We need the bottom of a toy's rechargeable battery pack: 100,000 a year, closed for good over a live cell, so that a child cannot open it.

Datum is the lower rim of the ABS case, z up into the pack, x forward, in mm. The rim is 0.9 wide. Its outline runs from x = -23.5 to 17.2, with half width 11.3 back to x = -15.2, then narrowing to 6.4 at the rear; corners are rounded 2.

A soft pouch cell, 30 x 20 x 8.5, lies on this part on 0.5 tape, from x = -15.5 to 14.5. A USB-C socket, 8.94 wide and 3.26 thick, hangs from the board above at x = -19.3, its mouth at z = -0.8. The cell must never rub on that metal shell. Closing the pack must put no force or heat into the cell, board or socket. The owner's thumb pushes here to seat the pack.

Screws could be undone, and solvent would sit next to a pouch cell. An ultrasonic weld puts its heat into the seam alone, so the lid is ABS like the case, injection moulded.

A pointed ridge, 0.5 mm wide and 0.3 high, runs round over the middle of the case's rim. The weld melts it, and the lid sinks by that height. Just inside the rim a step 0.6 mm high guides the lid meanwhile, with 0.05 mm of clearance.

The plate is 1 mm thick, with its outer edge chamfered. A slot 9.24 x 3.56 mm clears the USB socket by 0.15 mm all round, so the welding force does not reach it. The socket's mouth ends 0.2 mm inside the outer face.

Between socket and cell stands a fence, 1 mm thick and 7.5 mm high. It keeps the pouch off the metal shell. The rest of the inside is flat, for the cell's tape. How much of the weld's vibration reaches the cell through that tape is to be tested.

CAD program (build123d, mm):

```python
"""Pack lid. The weld melts its pointed ridge, the energy director, into the case's rim, and the lid sinks by the ridge's height to where it is drawn.

It touches neither the charging board nor its sockets, so the horn's force goes into the seam alone.

The case's lower rim lies at z = 8.9 here, not at 0; x and y are the brief's."""

import math
from build123d import *

WALL = 0.9
DRAFT, DUCT_DRAFT = 0.55, 0.9  # degrees; the first is for the fence, the second isn't used in this part
SHUT_DRAFT = 3.2  # faces beside which the halves of a mould shut on each other
CELL = (30, 20, 8.5)
TAPE = (20, 12, 0.5)
PACK_PLAN, PACK_CORNER = [(17.2, 11.3), (-15.2, 11.3), (-23.5, 6.4)], 2
PACK_LOW = 7.9
LID_T = 1
DIRECTOR, LID_STEP = (0.5, 0.3), 0.6  # width and height of the ridge that the weld melts away, and the step that guides the lid meanwhile
USB_X = -19.3
USB_SHELL = (3.26, 8.94)
TAN, DUCT_TAN, SHUT_TAN = (math.tan(math.radians(a)) for a in (DRAFT, DUCT_DRAFT, SHUT_DRAFT))
CAP_TOP = PACK_LOW + LID_T
CELL_Z = CAP_TOP + TAPE[2]


def both_sides(half):
    return [*half, *[(x, -y) for x, y in reversed(half)]]


def rib(x0, x1, y0, y1, root, tip, draft=TAN):
    """A rib along z with these sizes at its tip, drafted toward its root."""
    grow = 2 * abs(tip - root) * draft
    with BuildPart() as part:
        for z, more in ((root, grow), (tip, 0)):
            with BuildSketch(Plane(((x0 + x1) / 2, (y0 + y1) / 2, z))):
                Rectangle(abs(x1 - x0) + more, abs(y1 - y0) + more)
        loft(ruled=True)
    return part.part


def pack_plan(grow, z=0):
    with BuildSketch(Plane.XY.offset(z)) as plan:
        Polygon(*both_sides(PACK_PLAN), align=None)
        fillet(plan.vertices(), PACK_CORNER)
        if grow:
            offset(amount=grow)
    return plan.sketch


director = pack_plan(-WALL / 2, CAP_TOP).wire()
with BuildPart() as lid:
    add(extrude(pack_plan(0, CAP_TOP), LID_T, dir=(0, 0, -1), taper=3, mode=Mode.PRIVATE))
    chamfer(lid.edges().group_by(Axis.Z)[0], 0.2)
    with BuildSketch(Plane.XY.offset(CAP_TOP)):
        add(pack_plan(-WALL - 0.05))
        add(pack_plan(-2 * WALL - 0.1), mode=Mode.SUBTRACT)
    extrude(amount=LID_STEP)
    with BuildSketch(Plane.XZ):
        with Locations((PACK_PLAN[0][0] - WALL / 2, CAP_TOP)):
            Polygon((-DIRECTOR[0] / 2, 0), (DIRECTOR[0] / 2, 0), (0, DIRECTOR[1]), align=None)
    sweep(path=director)
    fence = USB_X + USB_SHELL[0] / 2 + 0.3
    add(rib(fence, fence + LID_T, -USB_SHELL[1] / 2, USB_SHELL[1] / 2, CAP_TOP, CELL_Z + CELL[2] - 1.5))  # keeps the cell's pouch off the socket
    with BuildSketch(Plane.XY.offset(PACK_LOW)):
        with Locations((USB_X, 0)):
            SlotOverall(USB_SHELL[1] + 0.3, USB_SHELL[0] + 0.3, rotation=90)
    extrude(amount=2, mode=Mode.SUBTRACT)

result = lid.part
```
